- Keeps a small swinging latch parked at the end of its travel, inside the handle of a cuticle nipper.
- Datum: the tool's pivot axis; x toward the handle's end, y across; mm.
- Fixed end: a blind hole along y, bored to suit, with its floor at (65.8, −16.9) and its mouth near y = −15. The soft steel round the mouth can be closed onto the spring.
- Moving end: the latch turns 35° about (79, −10.8). Its heel has a rounded toe near (77.3, −12), which swings toward (78.3, −12.7). The spring must press the toe toward the hinge and let it pass dead centre early in the swing.
- The heel runs in a slit 1.3 wide, and the spring's end must fit in it.
- Other stops limit the latch.
- Washed, then steamed at 134 °C. 20,000 a year.

A single bent wire does this without a screw or a second fixing. Spring-hard stainless 301, 0.9 mm thick, enters the 1.3 mm slit with 0.2 mm on each side.

The root is a straight 2.2 mm leg. It stands on the floor of the hole, which takes the latch's push, and the mouth is crimped round it. From there the wire bends through 79°, runs along the handle in a shallow arc of 43 mm radius, and turns down through 53° into the slit, where a 1 mm straight tip meets the toe. The long arch lets the tip give way as the toe passes.

All bends lie in one plane and turn the same way, which suits a wire former. The tightest centre-line radius, 2 mm, is just over two wire diameters. Stress relief follows bending.

The free shape overlaps the toe by 0.5 mm to give preload. I estimate 11 N with the latch locked and 4 N parked, to be tested.

CAD program (FreeCAD, mm):

```python
"""Latch spring."""

import math

import FreeCAD as App
import Part
from FreeCAD import Vector

WIRE = 0.9  # the latch presses its root onto the floor of a blind hole, whose mouth is crimped on it with a split punch
WIRE_ROOT, WIRE_LEG = (65.8, -16.9), 2.2
WIRE_BENDS = [(3, 79), (43, 10), (2, 53)]
WIRE_TIP = 1  # drawn free, 0.5 into the latch's toe: 11 N when locked, 4 N when parked


def polar(length, angle):
    return Vector(
        length * math.cos(math.radians(angle)), length * math.sin(math.radians(angle)), 0
    )


root = Vector(*WIRE_ROOT, 0)
point = root + Vector(0, WIRE_LEG, 0)
edges = [Part.LineSegment(root, point).toShape()]
heading = 90
for radius, angle in WIRE_BENDS:
    half_chord = 2 * radius * math.sin(math.radians(angle / 4))
    chord = 2 * radius * math.sin(math.radians(angle / 2))
    middle = point + polar(half_chord, heading - angle / 4)
    end = point + polar(chord, heading - angle / 2)
    edges.append(Part.Arc(point, middle, end).toShape())
    point = end
    heading -= angle
edges.append(Part.LineSegment(point, point + polar(WIRE_TIP, heading)).toShape())
path = Part.Wire(edges)

profile = Part.Wire([Part.Circle(root, Vector(0, 1, 0), WIRE / 2).toShape()])
spring = path.makePipeShell([profile], True, False)

result = spring
Part.show(result)
```
